- Job: the front end of a small servo motor. It bolts to the machine and carries the front shaft bearing.
- Datum: flange face, z = 0, rearward positive.
- Machine: 60 mm square flange, four M4 on a 70 mm circle, pilot 50 h7 reaching z = -3. Nothing else may stand proud of z = 0.
- Optional oil seal: seat 28 mm across, from z = -3 to 1.2.
- Bearing 35 × 11 mm, front face at z = 4.1; it must slide. Ahead of it lies a wave washer, 34.5 / 28 mm, 1.7 mm high, pushing the bearing rearward with 110 N. An O-ring of 1 mm cord grips the bearing at z = 10.5.
- Frame: joint face at z = 7.5, bore 54 mm, sealed by an O-ring of 1 mm cord; M3 threads at radius 31 mm, at 32° and every 90°.
- Shaft: 15 mm. The windings' insulation begins at z = 15.8.
- Load: 342 N radial at the bearing.
- 50,000 a year, IP67 at the frame joint.

Flange, pilot, bearing seat and spigot must share one axis, so they belong in one piece. At 50,000 a year that is an A380 die casting, turned where it fits.

- The bearing seat is 35.01 mm, a sliding fit, with a groove for the O-ring. Its boss is 2.2 mm thick at the end and stops at z = 14.5, clear of the windings.
- The washer's floor is at z = 2.4. Only 1.2 mm of metal lies behind the oil seal's seat, but the washer bears outside 28 mm, where the metal is at least 4.6 mm deep.
- The spigot is 53.98 mm, 0.02 mm loose in the frame, with its O-ring groove 1 mm from the joint.
- A ring-shaped hollow between boss and spigot avoids a thick lump. Its walls have 4° draft and R1 corners.
- Pockets 3.5 mm deep sink 3 mm screw heads 0.5 mm below the flange face.

The model, in build123d:

```python
"""Front bracket. z = 0 is the flange face."""

import math
from build123d import *

SQUARE, FLANGE_T, FLANGE_R = 60, 6.5, 4.5
BOLT_CIRCLE, BOLT_HOLE = 70, 4.5
PILOT_D = 50
PILOT_H = 3
RECESS_D, RECESS_Z, RECESS_LEAD = 28, 1.2, 0.75  # the empty seat of the optional oil seal
SHAFT_HOLE = 18
POCKET_W, POCKET_DEPTH = 6.4, 3.5
FRAME_Z = 7.5
RELIEF, RELIEF_R, EDGE_R = 10, 6.5, 2  # the corner flutes that clear the mounting bolts
SCREW_R = 31
BRACKET_SCREW_ANGLE = 32
M3_CLEAR = 3.4
LEAD = 0.3  # lead-in chamfer
REGISTER_FIT = 0.02  # play of the spigot (g6) in the frame: more would let the shaft tilt against the flange
SLIDING_SEAT = 0.01
CAST_DRAFT, CORE_DRAFT, DRAFT = 2, 4, 0.5  # degrees: the casting's outside, its hollow, and a default that this part leaves unused
CAST_R = 1  # inside corners of the die castings
FRONT_BEARING = (15, 35, 11, 21.4)
FRONT_SEAT = FRONT_BEARING[1] + SLIDING_SEAT
SPRING_Z = 2.4
CREEP_RING_Z = 10.5
CREEP_GROOVE = 0.85
FRONT_REGISTER = 54
SPIGOT_H = 3.5
SPIGOT_WALL = 2.6
GROOVE_W = 1.4
GROOVE_DEPTH = 0.75
GROOVE_LAND = 1
FRONT_BOSS_D, FRONT_BOSS_Z, FRONT_WEB_Z = 39.5, 14.5, 2.5
UP = (Align.CENTER, Align.CENTER, Align.MIN)


def polar(radius, angle):
    return radius * math.cos(math.radians(angle)), radius * math.sin(math.radians(angle))


def circle_of(radius, count, first=0):
    return [polar(radius, first + 360 * k / count) for k in range(count)]


def turned(point, angle):
    """A corner (x, y, ...) turned about the axis."""
    c, s = polar(1, angle)
    return (point[0] * c - point[1] * s, point[0] * s + point[1] * c, *point[2:])


def lean(height, angle):
    return height * math.tan(math.radians(angle))


BRACKET_SCREWS = circle_of(SCREW_R, 4, BRACKET_SCREW_ANGLE)


def rounded(corners):
    """A face from corners (x, y, radius)."""
    with BuildSketch() as face:
        Polygon(*[corner[:2] for corner in corners], align=None)
        for x, y, radius in corners:
            if radius:
                fillet(face.vertices().sort_by_distance((x, y, 0))[0], radius)
    return face.sketch


def section(points):
    """A half section to revolve about z, from corners (radius, z) or (radius, z, fillet)."""
    with BuildSketch(Plane.XZ) as half:
        add(rounded([(*point, 0)[:3] for point in points]))
    return half.sketch


def drafted(outline, z0, z1, angle=DRAFT):
    """The outline at z0, drawn out to z1 with sides that lean in."""
    way = math.copysign(1, z1 - z0)
    with BuildPart() as prism:
        extrude(Pos(Z=z0) * outline, amount=abs(z1 - z0), dir=(0, 0, way))
        draft(prism.faces() - prism.faces().filter_by(Plane.XY), Plane((0, 0, z0), z_dir=(0, 0, way)), angle)
    return prism.part


def body_corners(square=SQUARE):
    """The fluted square that the bracket shares with the frame; a smaller square keeps an even step all round."""
    half, inset = square / 2, (SQUARE - square) / 2
    flute = half - RELIEF
    corner = [(half, flute, EDGE_R), (flute, flute, RELIEF_R + inset), (flute, half, EDGE_R)]
    return [turned(point, 90 * k) for k in range(4) for point in corner]


def spigot_section(register, face, way):
    """Outside of a bracket's spigot from the joint face to its end, with O-ring groove and lead-in."""
    r, floor = (register - REGISTER_FIT) / 2, register / 2 - GROOVE_DEPTH
    steps = [(r, 0), (r, GROOVE_LAND), (floor, GROOVE_LAND), (floor, GROOVE_LAND + GROOVE_W), (r, GROOVE_LAND + GROOVE_W), (r, SPIGOT_H - LEAD), (r - LEAD, SPIGOT_H)]
    return [(radius, face + way * along) for radius, along in steps]


def flange_outline():
    with BuildSketch() as outline:
        RectangleRounded(SQUARE, SQUARE, FLANGE_R)
    return outline.sketch


def front_coring():
    """The ring-shaped hollow between bearing boss and spigot, as points of a half section."""
    boss, ring, end = FRONT_BOSS_D / 2, FRONT_REGISTER / 2 - SPIGOT_WALL, FRAME_Z + SPIGOT_H
    return [(ring, end), (ring - lean(end - FRONT_WEB_Z, CORE_DRAFT), FRONT_WEB_Z, CAST_R), (boss + lean(FRONT_BOSS_Z - FRONT_WEB_Z, CORE_DRAFT), FRONT_WEB_Z, CAST_R), (boss, FRONT_BOSS_Z)]


seat, recess, pilot = FRONT_SEAT / 2, RECESS_D / 2, PILOT_D / 2
near, far = CREEP_RING_Z - GROOVE_W / 2, CREEP_RING_Z + GROOVE_W / 2
with BuildPart() as bracket:
    add(drafted(flange_outline(), FLANGE_T, 0, CAST_DRAFT))
    add(drafted(rounded(body_corners()), FLANGE_T, FRAME_Z, CAST_DRAFT))
    Cylinder(pilot, FRAME_Z, align=UP, mode=Mode.SUBTRACT)
    revolve(section([
        (recess + RECESS_LEAD, -PILOT_H), (pilot - LEAD, -PILOT_H), (pilot, LEAD - PILOT_H), (pilot, 0), (pilot, FRAME_Z),
        *spigot_section(FRONT_REGISTER, FRAME_Z, 1), *front_coring(),
        (seat + LEAD, FRONT_BOSS_Z), (seat, FRONT_BOSS_Z - LEAD), (seat, far), (seat + CREEP_GROOVE, far), (seat + CREEP_GROOVE, near), (seat, near),
        (seat, SPRING_Z), (SHAFT_HOLE / 2, SPRING_Z), (SHAFT_HOLE / 2, RECESS_Z), (recess, RECESS_Z), (recess, RECESS_LEAD - PILOT_H)]), Axis.Z)
    with BuildSketch():
        for k, at in enumerate(BRACKET_SCREWS):
            with Locations(Location(at, 90 * k)), Locations((POCKET_W / 2, 0)):
                SlotCenterToCenter(POCKET_W, POCKET_W)
    extrude(amount=POCKET_DEPTH, mode=Mode.SUBTRACT)
    with Locations(*BRACKET_SCREWS):
        Hole(M3_CLEAR / 2)
    with PolarLocations(BOLT_CIRCLE / 2, 4, 45):
        Hole(BOLT_HOLE / 2)
        Cone(BOLT_HOLE / 2 + LEAD, BOLT_HOLE / 2, LEAD, align=UP, mode=Mode.SUBTRACT)

result = bracket.part
```
